Design the insulating core of a male M8 plug, 50,000 a year. Datum: the mouth, distances running back.

- Socket: needs a mouth of 5.6 bore, 7 deep, led in from 5.85; the rim presses on its seal.
- Three pins on a 3.4 circle at 0, 90 and 180°. Each is Ø1.18 from 7.15 to 10 and Ø1.3 from 10 to 13. They are pressed in from behind, already soldered to Ø0.8 cores, and must stop at 10.
- Plugging pushes each pin back with 8 N.
- A sleeve turns round the part: bore 6.3 to 9, then 5.55 to 13. Its step pushes the part forward with up to 200 N.
- The sleeve slides back 2.
- A soft grip is moulded on from 15 back and passes on a 60 N cable pull and 20 N sideways at 30.
- The cable's jacket starts at 24.

PA6 insulates, is tough, and yields round pressed-in pins. It is injection moulded.

The cup is Ø6.2, 0.05 a side inside the sleeve. Its wall is 0.3 at the floor and 0.175 at the rim, so the outside is skimmed after moulding. If the rim takes all 200 N on 3.3 mm², it sees 60 MPa, more than damp PA6 bears. This is the weak spot and needs a test.

The shoulder at 9 takes the sleeve's push at 33 MPa. Behind it, a Ø5.4 shank runs to 20, which puts 5 mm into the grip. It is skimmed too, as its wall outside the pin holes thins to 0.24. Sideways, 20 N x 17 mm gives about 28 MPa where it leaves the sleeve.

Pin holes are 1.1, so the seats press by 0.08. From 10 back they open to 1.35 and widen with 0.5° of draft; the step stops the pins.

A notch, 1.1 deep and 2 long, faces away from the middle pin and keys the grip.

The model, in FreeCAD:

```python
"""Carrier."""

import FreeCAD as App
import Part
from FreeCAD import Vector
from math import cos, radians, sin, tan

SLEEVE_BORE = 6.3
CUP_D, CUP_BORE, CUP_MOUTH = SLEEVE_BORE - 0.1, 5.6, 5.85  # its lip seals on the socket's ring
SHANK_D = 5.4
PIN_CIRCLE = 3.4
PIN_ANGLES = {"1": 0, "3": 180, "4": 90}
CUP_DEPTH, MOUTH_L, DRAFT = 7, 0.5, 0.5
SHOULDER_AT = 9
CARRIER_L, NOTCH_AT, NOTCH_L, NOTCH_DEPTH = 20, 16.5, 2, 1.1  # the shank stiffens the grip, which keys into its notch
TAIL_AT = 10
TAIL_HOLE = 1.35
PIN_HOLE = 1.1
WIRE_HOLE = TAIL_HOLE + 2 * (CARRIER_L - TAIL_AT) * tan(radians(DRAFT))


def polar(d, angle, z):
    return Vector(d / 2 * cos(radians(angle)), d / 2 * sin(radians(angle)), z)


carrier = Part.makeCylinder(CUP_D / 2, SHOULDER_AT)
carrier = carrier.fuse(Part.makeCylinder(SHANK_D / 2, CARRIER_L)).removeSplitter()

carrier = carrier.cut(Part.makeCone(CUP_BORE / 2 + CUP_DEPTH * tan(radians(DRAFT)), CUP_BORE / 2, CUP_DEPTH))
carrier = carrier.cut(Part.makeCone(CUP_MOUTH / 2, CUP_BORE / 2, MOUTH_L))

for angle in PIN_ANGLES.values():
    carrier = carrier.cut(Part.makeCylinder(PIN_HOLE / 2, CARRIER_L, polar(PIN_CIRCLE, angle, 0)))
    carrier = carrier.cut(
        Part.makeCone(TAIL_HOLE / 2, WIRE_HOLE / 2, CARRIER_L - TAIL_AT, polar(PIN_CIRCLE, angle, TAIL_AT))
    )

notch_corner = Vector(-SHANK_D / 2, NOTCH_DEPTH - SHANK_D / 2 - SHANK_D, NOTCH_AT)
carrier = carrier.cut(Part.makeBox(SHANK_D, SHANK_D, NOTCH_L, notch_corner))

result = carrier.removeSplitter()
Part.show(result)
```
